A valve plug in hot water at up to 16 bar hangs on this stem, which moves it up and down by 30 mm. Measured from the plug's top face with the valve in its low position, the plug offers an M10 thread 18 mm deep, locked by a nut 8.4 mm high. A 10 mm guide bore runs from 121.5 to 188.5 mm and holds two 10 × 2.5 O-rings in grooves 14 mm across, with a wiper at its top. At 212.5 mm a flat fork, 3 mm thick with prongs 6.2 mm apart, locks the stem to its drive for pulling; at 217.5 mm the drive's spindle presses on the stem's end. Either way the force can reach 4,500 N. At assembly the guide, with its seals already in place, is pushed down over the stem's upper end. The yearly need is 3,000.

The seals want a smooth, rustproof rod, so I use bright 303 bar, turn both ends and grind it to 9.95 mm. In the 14 mm grooves this squeezes the O-rings by 19%.

The lower end carries M10 from 15 mm inside the plug to 12 mm above it, enough for the lock nut.

For the fork I cut a groove 3.4 mm wide down to 6 mm diameter. That is the weakest section: 4,500 N over 28.3 mm² is 159 N/mm². Pushing puts the same stress on it in compression, but spares the fork, because the spindle bears on the stem's flat end.

The groove would catch the O-rings as the guide comes down over it. Two 20° slopes, each 0.8 mm deep, prevent this: one leads the seals over the tip, and the other lifts them out at the groove's lower edge.

The part in FreeCAD (millimetres):

```python
"""Stem. From the top of the plug: M10, locked by a nut at 15 N m. Two lead-ins take the seals over the tip and out of the clip's groove."""

import math
import FreeCAD as App
import Part
from FreeCAD import Vector


def tan(degrees):
    return math.tan(math.radians(degrees))


RING_TOP = 90
PLUG_TOP = 30.5
STEM_D = 10
STEM_PLAY = 0.05
STEM_IN = 15
STEM_THREAD_TOP = 12
STEM_TOP, CLIP_Z, STEM_NECK_D, CLIP_T, CLIP_PLAY = 338, 333, 6, 3, 0.4


def turned(points):
    """The solid of revolution about z of a profile (radius, z)."""
    corners = [Vector(x, 0, z) for x, z in points]
    face = Part.Face(Part.makePolygon(corners + corners[:1]))
    return face.revolve(Vector(0, 0, 0), Vector(0, 0, 1), 360)


STEM_L = STEM_TOP - RING_TOP - PLUG_TOP
STEM_GROOVE = [STEM_L - STEM_TOP + CLIP_Z + way * (CLIP_T + CLIP_PLAY) / 2 for way in (-1, 1)]
STEM_LEAD_IN = (0.8, 0.8 / tan(20))

r, thread, (low, high), (step, slope) = (STEM_D - STEM_PLAY) / 2, STEM_D / 2, STEM_GROOVE, STEM_LEAD_IN

result = turned([(0, -STEM_IN), (thread - 1, -STEM_IN), (thread, 1 - STEM_IN), (thread, STEM_THREAD_TOP), (r, STEM_THREAD_TOP), (r, low - slope), (r - step, low),
               (STEM_NECK_D / 2, low), (STEM_NECK_D / 2, high), (r, high), (r, STEM_L - slope), (r - step, STEM_L), (0, STEM_L)])
Part.show(result)
```
